This shaft carries the 250 kg rotor of a 1,500 rpm alternator and takes 1,464 N m from an engine. All positions are from the outer end face of its ball bearing, 50 mm bore and 27 mm wide. Going toward the engine, it carries an exciter armature (bore 70, from 61 to 96 mm), a rectifier disc (bore 80, 136 to 148), the main core (bore 100, 281 to 701, with a 4 mm copper plate at each end), a fan (bore 90, 834 to 914) and a drive hub (bore 85, 916 to 1,001). Core, fan and hub have keyways 28, 25 and 22 mm wide. The hub is held at the engine's flywheel. The stator is only 2 mm away from the core. Build rate: 300 a year.

Every part has to slide on from one end and stop at a shoulder. The diameter therefore rises from 50 mm at the bearing to a 114 mm collar beside the core, then falls to 85 mm at the drive end. Bearing, armature, rectifier and core go on from one side; fan and hub from the other.

I turn it from C45 bar and grind the seats. The shrunk seats are 0.09 mm over their bores. Keyseats back up the shrink fits of core, fan and hub. A groove at 136 mm takes a circlip that holds the rectifier.

In a square corner a grinding wheel leaves a small radius, and this would hold the sharp-edged bores of armature, rectifier and fan off their shoulders. These three seats therefore have a relief groove 2.5 mm wide and 0.3 mm deep, right beside their shoulders at 96, 148 and 834 mm. The grooving tool's corner radius is 0.2 mm at most, so that the groove's own corner stays below the bore.

Strength is easy: the hub's keyseat leaves 76.6 mm of the 85 mm seat, where torsion is about 16 x 1,464,000 / (3.14 x 76.6³) = 17 MPa. Stiffness matters more. Treated as a plain 100 mm bar, the shaft sags about 0.05 mm under the rotor, small against the 2 mm gap.

The model, in build123d:

```python
"""Shaft."""

import math
from functools import cache
from build123d import *

PRESS = 0.09  # interference of shrunk cores and hubs
SAE_X = 1040  # face of the flywheel housing
DISC_FLOOR = 25.4
DISC_T = 1.5
DISCS = 3
CORE_X = 345
CORE_L = 420
DAMPER_T = 4
BEARING_X = 64
BEARING_BORE = 50
BEARING_W = 27
EXCITER_X = 125
EXCITER_L = 35
RECTIFIER_X = 200
RECTIFIER_T = 12
CIRCLIP_GROOVE = (76.5, 2.65)
UNDERCUT = (2.5, 0.3)  # wide, deep: relief for the grinding wheel; corner radius 0.2 at most
EXCITER_SEAT, RECTIFIER_SEAT, CORE_SEAT, FAN_SEAT, HUB_SEAT = 70, 80, 100, 90, 85
BLOWER_X = 898
BLOWER_L = 80
HUB_X = BLOWER_X + BLOWER_L + 2
DISC_X = SAE_X + DISC_FLOOR - DISCS * DISC_T
CORE_KEY, FAN_KEY, HUB_KEY = (28, 16, 200), (25, 14, 45), (22, 14, 56)  # DIN 6885
ADD = Mode.ADD
CUT = Mode.SUBTRACT
X = Vector(1, 0, 0)
Z = Vector(0, 0, 1)


def polar(r, angle):
    return r * math.cos(math.radians(angle)), r * math.sin(math.radians(angle))


def outline(corners):
    """A polygon; a third number rounds that corner."""
    with BuildSketch() as sketch:
        Polygon(*[c[:2] for c in corners], align=None)
        for u, v, r in (c for c in corners if len(c) > 2):
            fillet(sketch.vertices().sort_by_distance((u, v, 0))[0], r)
    return sketch.sketch


def disc(d, bore=0, at=(0, 0)):
    with BuildSketch() as sketch, Locations(at):
        Circle(d / 2)
        if bore:
            Circle(bore / 2, mode=CUT)
    return sketch.sketch


def banded(circles):
    """The outline that a band takes round circles (u, v, r), listed counter-clockwise; one with a negative radius presses on its back."""
    following = circles[1:] + circles[:1]
    leave = [math.degrees(math.atan2(b[1] - a[1], b[0] - a[0]) - math.acos((a[2] - b[2]) / math.dist(a[:2], b[:2]))) for a, b in zip(circles, following)]

    def on(c, angle):
        return Vector(*c[:2]) + Vector(*polar(c[2], angle))

    with BuildSketch() as sketch:
        with BuildLine():
            for c, after, a, b in zip(circles, following, leave[-1:] + leave, leave):
                ThreePointArc(on(c, a), on(c, a + ((b - a) % 360 - 360 * (c[2] < 0)) / 2), on(c, b))
                Line(on(c, b), on(after, b))
        make_face()
    return sketch.sketch


def shaped(section):
    return outline(section) if isinstance(section, list) else section


def along_x(section, x0, x1, mode=ADD):
    """Extrudes a section drawn in (y, z)."""
    extrude(Plane.YZ.offset(x0) * shaped(section), x1 - x0, dir=X, mode=mode)


def along_z(section, z0, z1, mode=ADD):
    """Extrudes a section drawn in (x, y)."""
    extrude(Plane.XY.offset(z0) * shaped(section), z1 - z0, dir=Z, mode=mode)


def turned(profile, way=X, at=(0, 0, 0), mode=ADD):
    """Revolves a profile of (length, radius) about the axis through at."""
    plane = Plane(at, x_dir=way, z_dir=Plane(at, z_dir=way).x_dir)
    revolve(plane * shaped(profile), Axis(at, way), mode=mode)


@cache
def make_key(w, h, length):
    """DIN 6885 A, about its middle."""
    with BuildPart() as part:
        along_z(banded([((w - length) / 2, 0, w / 2), ((length - w) / 2, 0, w / 2)]), -h / 2, h / 2)
    return part.part


CORE_KEY_X, FAN_KEY_X, HUB_KEY_X = CORE_X + CORE_L / 2, HUB_X - 36, HUB_X + 40
KEY_SEATS = ((CORE_KEY_X, CORE_SEAT, CORE_KEY), (FAN_KEY_X, FAN_SEAT, FAN_KEY), (HUB_KEY_X, HUB_SEAT, HUB_KEY))
SHAFT_L = DISC_X - 2 - BEARING_X
CIRCLIP_SEAT = (RECTIFIER_X - BEARING_X - CIRCLIP_GROOVE[1], RECTIFIER_X - BEARING_X)
UNDERCUTS = [(x - BEARING_X, seat) for x, seat in (
    (EXCITER_X + EXCITER_L - UNDERCUT[0], EXCITER_SEAT), (RECTIFIER_X + RECTIFIER_T - UNDERCUT[0], RECTIFIER_SEAT), (BLOWER_X, FAN_SEAT))]  # where each starts, and its seat
SHAFT_SEATS = [(x - BEARING_X, d) for x, d in (
    (BEARING_X, BEARING_BORE + 0.01), (BEARING_X + BEARING_W, 62), (EXCITER_X - 5, EXCITER_SEAT + PRESS), (EXCITER_X + EXCITER_L, 78), (RECTIFIER_X - 8, RECTIFIER_SEAT + PRESS), (RECTIFIER_X + RECTIFIER_T, 92),
    (CORE_X - DAMPER_T, CORE_SEAT + PRESS), (CORE_X + CORE_L + DAMPER_T, 114), (CORE_X + CORE_L + 50, 102), (BLOWER_X, FAN_SEAT + PRESS), (HUB_X, HUB_SEAT + PRESS))]


def key_z(seat, key):
    """Height of a key's middle: it stands two fifths of its height out of the shaft."""
    return seat / 2 - 0.1 * key[1]


def shaft_profile():
    """Steps up to the core's collar and down again, with a lead-in on every shoulder."""
    profile, sizes = [(0, 0)], [0, *[d for _, d in SHAFT_SEATS], 0]
    for x, before, after in zip([*[x for x, _ in SHAFT_SEATS], SHAFT_L], sizes, sizes[1:]):
        lead = min(abs(after - before) / 4, 1)
        profile += [(x, before / 2), (x, after / 2 - lead), (x + lead, after / 2)] if after > before else [(x - lead, before / 2), (x, before / 2 - lead), (x, after / 2)]
    return profile[1:]


@cache
def make_shaft():
    """From the bearing's end"""
    with BuildPart() as part:
        turned(shaft_profile())
        along_x(disc(CORE_SEAT, CIRCLIP_GROOVE[0]), *CIRCLIP_SEAT, CUT)
        for x, seat in UNDERCUTS:
            along_x(disc(seat + 1, seat + PRESS - 2 * UNDERCUT[1]), x, x + UNDERCUT[0], CUT)
        for x, seat, key in KEY_SEATS:
            add(Pos(x - BEARING_X, 0, key_z(seat, key)) * make_key(*key), mode=CUT)
    return part.part


result = make_shaft()
```
